A flying camera carrier hangs from a centre post through a two-axis gimbal. This shaft is the post's pivot, and motors at both ends turn it. We need 12 a year.

Measured from the shaft's middle:
- The post has a reamed 12 mm bore, 22 mm to each side, with a 6 mm reamed hole across it at the middle.
- A 6901 bearing (12 x 24 x 6 mm) stands from 22 to 28 mm on each side. It is pressed on over the shaft's end.
- A motor coupling covers 50.5 to 62.5 mm on each side: 12 mm bore, clamped, with a 4 x 4 x 12 mm key as back-up.
- Load: 490 N across the shaft at the post, and up to 13.6 N m from each motor, both ways.
- It works outdoors in rain.

Rain and press fits point to stainless steel; 420 is stronger than the easily cut 303. The shaft is turned from bar against a tailstock, then the keyways and cross hole are milled.

It is 125 mm long, so it ends flush with the coupling hubs. The middle is 12 mm out to 30 mm each side, covering post and bearings. Beyond that it drops to 11.98 mm, so a bearing slides freely until 2 mm before its seat.

A 6 mm cross hole takes a dowel that passes the torque to the post. At 27.2 N m the dowel carries 27,200 / 12 = 2,270 N on each of two shear planes, or 80 MPa.

The keyways are 2.5 mm deep and run 14 mm in from each end, open outwards so the coupling slides on over its key. Even a round core of 9.5 mm there would see only 16 x 13,600 / (π x 9.5³) = 81 MPa.

CAD program (CadQuery, mm):

```python
"""Cross shaft."""

import cadquery as cq

LEAD_IN = 0.5
DOWEL = (6, 28)
INNER_BEARING = 22
INNER_MOTOR = 124
GIMBAL_BEARING = (12, 24, 6)  # 6901
GEARHEAD_FACE = 45
COUPLING_LENGTH = 28
COUPLING_HUB = 12
COUPLING_Z = GEARHEAD_FACE + 0.5
STUB_D = GIMBAL_BEARING[0]
STUB_GAP = COUPLING_Z + COUPLING_LENGTH - COUPLING_HUB
KEYWAY = (4, COUPLING_HUB + 2)
KEY_DEPTH = 2.5


def keyways(*ends):
    """Open toward the ends of a stub."""
    return (
        cq.Workplane("XZ", origin=(0, STUB_D / 2, 0))
        .pushPoints([(0, z) for z in ends])
        .rect(KEYWAY[0], 2 * KEYWAY[1])
        .extrude(KEY_DEPTH)
        .edges("|Y")
        .fillet(1.9)
    )


r, stub, journal, end = GIMBAL_BEARING[0] / 2, (STUB_D - 0.02) / 2, INNER_BEARING + 8, INNER_MOTOR - STUB_GAP
half = [(r, journal - LEAD_IN), (stub, journal), (stub, end - LEAD_IN), (stub - LEAD_IN, end), (0, end)]
shaft = (
    cq.Workplane("XZ")
    .polyline([(x, -z) for x, z in half[::-1]] + half)
    .close()
    .revolve(360, (0, 0, 0), (0, 1, 0))
    .cut(keyways(end, -end))
    .cut(cq.Workplane("YZ").circle(DOWEL[0] / 2).extrude(2 * r, both=True))
)

result = shaft
```
